- The driven wheel of a toy quadcopter's rotor, 6.67 to 1 from the motor.
- Datum: lower face of the bottom shaft bearing, on the rotor axis; z up.
- Shaft: a 2.6 mm collar with its underside at z = -0.8; below it a knurled seat, 1.6 mm across, to z = -3.3. The shaft has 0.04 mm of play in its bearings.
- Pinion: nylon, 9 teeth, module 0.3, 20°, profile shift +0.35, teeth thinned by 0.03 mm, from z = -3.4 to -0.4. Its axis is 10.35 mm away, give or take 0.1.
- The motor's holder ends at z = 0 beside the shaft. A cover lies below z = -4.4, but for a pip under the shaft, 2.4 mm across, that reaches z = -3.85; there is 10 mm of radius.
- At assembly the wheel rises into mesh from below. It must come off downward when worn.
- Load: 6 N·mm at 4,800 rpm, in damp air.
- Make 400,000 a year.

The ratio and the centre distance fix 60 teeth. The tooth force is only 6 N·mm / 9 mm = 0.67 N, so a 1.8 mm face is ample: about 3 MPa at the root. Acetal runs well against nylon and hardly swells in damp air, which matters with 0.1 mm of stray at the centres.

A profile shift of -0.25, not the -0.35 that would balance the pinion, sets the teeth 0.03 mm deeper in mesh, because the load pushes the shafts apart by their play. Thinning the teeth by 0.07 mm, with the pinion's 0.03, restores about 0.08 mm of backlash.

Rim and web are both 0.9 mm thick, so the wheel cools evenly and stays round. Six 4.2 mm holes lighten the web. The 3.8 mm hub is pressed on from below against the collar, with 2 mm of grip on the knurl, and pulls off the same way. The teeth are chamfered on top, where they enter the pinion. The wheel is injection moulded.

The model, in FreeCAD:

```python
"""Main gear. Pressed on from below, against the shaft's collar: with the cover off, a worn one is pulled off downward.

The brief's datum, z = 0, is at z = -10.6 here.
"""

import math
import FreeCAD as App
import Part
from FreeCAD import Vector

DRAFT = 1.0
MODULE = 0.3
GEAR_TEETH = 60
GEAR_SHIFT = -0.25  # the wheel stands a little deeper in mesh than the pinion's shift asks: the load parts the shafts by their play
GEAR_THINNED = 0.07
COLLAR_T = 0.6
GEAR_SEAT_D = 1.6
BUSH_D = 4
TUBE_Z = (-10.6, 8.8)
END_PLAY = 0.4
GEAR_Z, GEAR_FACE, GEAR_HUB_TOP = -13.6, 1.8, TUBE_Z[0] - END_PLAY / 2 - COLLAR_T
KNURL_GRIP = 0.012  # the bore is this much under the seat's size; the knurl's crests stand 0.1 over that size and do the holding


def post(x, y, z0, z1, d, draft=DRAFT):
    """A boss or core pin, d across at z0, that narrows toward z1."""
    h = abs(z1 - z0)
    base, axis = Vector(x, y, z0), Vector(0, 0, z1 - z0)
    if draft:
        return Part.makeCone(d / 2, d / 2 - h * math.tan(math.radians(draft)), h, base, axis)
    return Part.makeCylinder(d / 2, h, base, axis)


def turned(x, y, angle):
    a = math.radians(angle)
    return Vector(x * math.cos(a) - y * math.sin(a), x * math.sin(a) + y * math.cos(a), 0)


def teeth(count, shift, thinned, phase=0):
    """Involute spur teeth, 20 degrees; the first one is centred on phase."""
    pitch_r, angle = MODULE * count / 2, math.radians(20)
    base_r, tip_r, root_r = pitch_r * math.cos(angle), pitch_r + MODULE * (0.95 + shift), pitch_r - MODULE * (1.4 - shift)

    def involute(r):
        a = math.acos(min(base_r / r, 1))
        return math.tan(a) - a

    def half(r):
        return math.degrees((MODULE * (math.pi / 2 + 2 * shift * math.tan(angle)) - thinned) / (2 * pitch_r) + involute(pitch_r) - involute(r))

    start_r = max(base_r, root_r)
    radii = (start_r, (start_r + tip_r) / 2, tip_r)
    edges = []
    for k in range(count):
        mid = phase + 360 * k / count
        up, down = [[turned(r, 0, mid + s * half(r)) for r in radii] for s in (-1, 1)]
        edges += [Part.Arc(*up).toShape(), Part.LineSegment(up[-1], down[-1]).toShape(), Part.Arc(*down[::-1]).toShape()]
        following = turned(start_r, 0, mid + 360 / count - half(start_r))
        if start_r > root_r:
            edges.append(Part.Arc(down[0], turned(root_r, 0, mid + 180 / count), following).toShape())
        else:
            edges.append(Part.LineSegment(down[0], following).toShape())
    return Part.Face(Part.Wire(edges))


profile = teeth(GEAR_TEETH, GEAR_SHIFT, GEAR_THINNED, 180 / GEAR_TEETH).translated(Vector(0, 0, GEAR_Z))
gear = profile.extrude(Vector(0, 0, GEAR_FACE))
gear = gear.common(post(0, 0, GEAR_Z + GEAR_FACE, GEAR_Z, MODULE * GEAR_TEETH - 0.2, -45))
gear = gear.cut(post(0, 0, GEAR_Z + 0.9, GEAR_Z + GEAR_FACE, 15.2, 0))
gear = gear.fuse(post(0, 0, GEAR_Z, GEAR_HUB_TOP, BUSH_D - 0.2)).removeSplitter()

holes = [Part.makeCylinder(2.1, 4, turned(5.1, 0, 60 * k) + Vector(0, 0, GEAR_Z)) for k in range(6)]
holes.append(Part.makeCylinder((GEAR_SEAT_D - KNURL_GRIP) / 2, 4, Vector(0, 0, GEAR_Z)))
gear = gear.cut(holes).removeSplitter()

# the bore's upper rim
rim = [
    e for e in gear.Edges
    if abs(e.CenterOfMass.z - GEAR_HUB_TOP) < 0.001 and e.Curve.Radius < GEAR_SEAT_D / 2
]
gear = gear.makeChamfer(0.2, rim)

result = gear
Part.show(result)
```
